The lower body of a drone's removable cargo container carries 12 kg and hangs from a collar bonded into its mouth. With x from the centre plane, y aft and z up from the ground, the mouth lies at z = 317. Its outline runs through (±47, -148), (±93, -115), (±103, -100) and (±103, 128). The collar's spigot stands upright and reaches 7 mm down. At its lower end it lies 1.75 mm inside the tub's outside all round; at the top of the sloping front it lies 3 mm inside. Two posts stand close ahead of the front corners; at x = 66 their rear faces lean from y = -136 at the top to -118 at z = 134. Inside, foam 5 mm thick must leave a flat floor of 194 x 206 mm. A hard landing loads the floor with 6 g, or 706 N. The container is handled outdoors, and 20 are made a year.

Mass counts on every flight, so the walls are only 0.8 mm of printed PA12 and the floor gets its strength from ribs. Five T-ribs run across it, 41 mm apart, each with a cap 8 mm wide. One rib takes about 141 N over a span of 204 mm, which is 3.6 N m. Together with its strip of floor that gives some 32 MPa. This holds only for cargo that spreads over the whole floor. A 12 kg block of steel, 115 mm each way, in the middle puts about 235 N on each of three ribs: 8.6 N m and 76 MPa, while printed PA12 breaks at about 48 MPa. Such compact cargo must stand on a stiff board of 9 mm plywood, laid on the foam, so that all five ribs share the load again. At 194 mm across and 184 mm fore and aft the board covers them all, and it tips in through the collar's opening of 136 x 188 mm. Its 0.2 kg counts in the 12 kg. Every container is delivered with such a board as a loose piece, and a label on the tub's side says when to use it. The bare 0.8 mm floor could not carry the load. A thin rib along the centre ties the five together.

The caps lie level, 13.8 mm above the underside, so the foam rests flat on them.

The top 8 mm of the wall is 1.6 mm thick, for the bond to the collar. With about 900 mm of rim, 7 mm deep, the glue carries only 0.1 MPa. Along the front the wall leans away from the upright spigot. At an even 1.6 mm the glue line would widen there from 0.15 to 1.35 mm, and if that gap stayed unfilled, the sides and rear alone would carry 0.15 MPa. So the wall's inside stands upright round the spigot, and the front thickens to 2.8 mm at the rim. This adds less than 1 g and keeps the glue line at 0.15 mm all round. The front slopes back towards the floor, as the posts do, and the tub ends at z = 134.

The part in build123d (millimetres):

```python
"""Cargo tub."""

from functools import cache
from build123d import *

BELLY_END = 128
BOX_TOP, COLLAR_Z, BOX_FLOOR, BOX_WALL = 333, 317, 134, 0.8
BOX = [(45, -151, BOX_TOP), (93, -116, BOX_TOP), (103, -100, BOX_TOP), (103, BELLY_END, BOX_TOP), (103, -98, 142), (103, BELLY_END, 142),
       (66, -117, BOX_FLOOR), (90, -104, BOX_FLOOR), (97, -95, BOX_FLOOR), (97, 122, BOX_FLOOR)]
BOX_RIB, BOX_RIB_CAP, BOX_RIB_PITCH = 13, 8, 41
BOX_BAND = 1.6
LINER_Y = 13


def both(points):
    """The points and their mirror images across the centre plane."""
    return [(side * p[0], *p[1:]) for p in points for side in (1, -1)]


def faceted(points, wall=0):
    """The convex body through the points; with a wall, each facet lies that much further in."""
    with BuildPart() as hull:
        ConvexPolyhedron(points)
    body = hull.part.solid()
    if not wall:
        return body
    box = body.bounding_box()
    room = Solid.make_box(*(box.size + Vector(60, 60, 60)), Plane(box.min - Vector(30, 30, 30)))
    for face in body.faces():
        out = face.normal_at()
        room = room.split(Plane(face.center() - out * wall, z_dir=out), keep=Keep.BOTTOM)
    return room


def block(x=(-600, 600), y=(-600, 600), z=(-600, 600)):
    return Solid.make_box(x[1] - x[0], y[1] - y[0], z[1] - z[0], Plane((x[0], y[0], z[0])))


def slice_of(body, z, low, high):
    """The body's section at z, drawn out upright from low to high."""
    face = max((body & block(z=(z, z + 1))).faces().group_by(Axis.Z)[0], key=lambda f: f.area)
    return Solid.extrude(face.moved(Pos(0, 0, low - z)), (0, 0, high - low))


@cache
def box(wall=0):
    return faceted(both(BOX), wall)


RIB_TOP = BOX_FLOOR + BOX_WALL + BOX_RIB

with BuildPart() as tub:
    add(box() & block(z=(0, COLLAR_Z)))
    # the inside stands upright round the collar's spigot, so that the glue line stays even
    add([box(BOX_BAND) & block(z=(0, COLLAR_Z - 7)), slice_of(box(BOX_BAND), COLLAR_Z - 7, COLLAR_Z - 7, COLLAR_Z + 1),
         box(BOX_WALL) & block(z=(0, COLLAR_Z - 8))], mode=Mode.SUBTRACT)
    # T-ribs under the floor's liner; a loose plywood board spreads compact cargo over all five
    for width, low in ((BOX_WALL, BOX_FLOOR), (BOX_RIB_CAP, RIB_TOP - BOX_WALL)):
        with BuildSketch(Plane.XY.offset(low)), Locations((0, LINER_Y)), GridLocations(0, BOX_RIB_PITCH, 1, 5):
            Rectangle(300, width)
        add(extrude(amount=RIB_TOP - low, mode=Mode.PRIVATE) & box(BOX_WALL / 2))
    add(block((-BOX_WALL / 2, BOX_WALL / 2), z=(BOX_FLOOR, RIB_TOP)) & box(BOX_WALL / 2))

result = tub.part
```
